- The large gear of the first stage in a cart's reducer. It must give a 4.4 to 1 reduction.
- Datum: the case's joint plane, z along the shaft.
- Driving pinion: 20 teeth, module 1.25, 20°, face z = 42 to 68, axis 67.5 mm away.
- Its own shaft: 24 mm seat, from a shoulder at z = 38 to a circlip at z = 66, with an 8 x 7 x 25 key. The fit is pressed.
- On the other side, 72.75 mm away, lies another shaft: 40 mm thick up to z = 43, then 30 mm. A gear on it, 120 mm across, ends at z = 36.
- Torque 61.6 N m at most, when the brake grips; about 341 rpm; oil splash.
- Make 60 a year.

A ratio of 4.4 on 20 teeth gives 88 teeth, 112.5 mm over the tips. The teeth reach past the thick part of the neighbouring shaft, which ends at z = 43. They therefore start at z = 44 and run to 66, a face of 22 mm that stays within the pinion's.

The tooth force is 61.6 N m / 55 mm = 1.12 kN. Bending at the root is about 1,120 / (22 x 1.25 x 0.44) = 93 MPa, modest for case-hardened 16MnCr5.

The key is 25 mm long, more than the face. A 44 mm hub therefore stands out on one side, down to the shoulder at z = 38, and makes the bore 28 mm long. It passes the 120 mm gear with 2 mm to spare. The key alone would bear the full torque at 101 MPa.

The blank is turned and broached, then hobbed and hardened. The bore is ground last, to remove the distortion of hardening from the press fit.

The model, in CadQuery:

```python
"""First gear."""

import math
import cadquery as cq

STAGES = ((1.25, 20, 88), (1.5, 19, 78), (3, 17, 48))  # module, pinion, gear
GEAR_Z = ((44, 66), (6, 36), (-68, -24))  # the teeth
GEAR_HUB_Z, GEAR_HUB_D, GEAR_HUB_R = ((38, 66), (-18, 36), (-68, -2)), (44, 64, 112), 2  # each hub stands out on one side
GEAR_BORE = (24, 40, 78)
BACKLASH = 0.1
GEAR_KEY = ((8, 7, 25, 4, 3.3), (12, 8, 50, 5, 3.3), (22, 14, 63, 9, 5.4))


def hub_keyway(key, d, low, high):
    return cq.Workplane("XY", origin=(0, 0, low)).box(d / 2 + key[4], key[0], high - low, centered=(False, True, False))


def spur_outline(module, teeth, z):
    """20 degree involute teeth, with a gap on +x."""
    pitch, angle = module * teeth / 2, math.radians(20)
    base, root, tip = pitch * math.cos(angle), pitch - 1.25 * module, pitch + module
    involute = lambda a: math.tan(a) - a
    half_gap = lambda r: (math.pi * module / 2 + BACKLASH) / 2 / pitch - involute(angle) + involute(math.acos(base / r))
    radii = [root + (tip - root) * (k / 5) ** 1.5 for k in range(6)]
    at = lambda r, a: (r * math.cos(a), r * math.sin(a))
    outline = cq.Workplane("XY", origin=(0, 0, z)).moveTo(*at(root, -half_gap(root)))
    for k in range(teeth):
        gap, after = (2 * math.pi * n / teeth for n in (k, k + 1))
        outline = (
            outline.threePointArc(at(root, gap), at(root, gap + half_gap(root)))
            .spline([at(r, gap + half_gap(r)) for r in radii[1:]], includeCurrent=True)
            .threePointArc(at(tip, (gap + after) / 2), at(tip, after - half_gap(tip)))
            .spline([at(r, after - half_gap(r)) for r in radii[-2::-1]], includeCurrent=True)
        )
    return outline.close()


stage = 0

(module, _, teeth), (low, high), (start, end) = STAGES[stage], GEAR_Z[stage], GEAR_HUB_Z[stage]
hub = cq.Workplane("XY", origin=(0, 0, start)).circle(GEAR_HUB_D[stage] / 2).extrude(low - start)
gear = (
    spur_outline(module, teeth, low)
    .extrude(high - low)
    .union(hub)
    .faces("<Z")
    .workplane(origin=(0, 0, start))
    .hole(GEAR_BORE[stage])
)
gear = gear.edges(cq.selectors.NearestToPointSelector((0, 0, low))).fillet(GEAR_HUB_R)
gear = gear.faces("<Z").edges().chamfer(0.5)
gear = gear.faces(">Z").edges(cq.selectors.RadiusNthSelector(0)).chamfer(0.5)

result = gear.cut(hub_keyway(GEAR_KEY[stage], GEAR_BORE[stage], start, end))
```
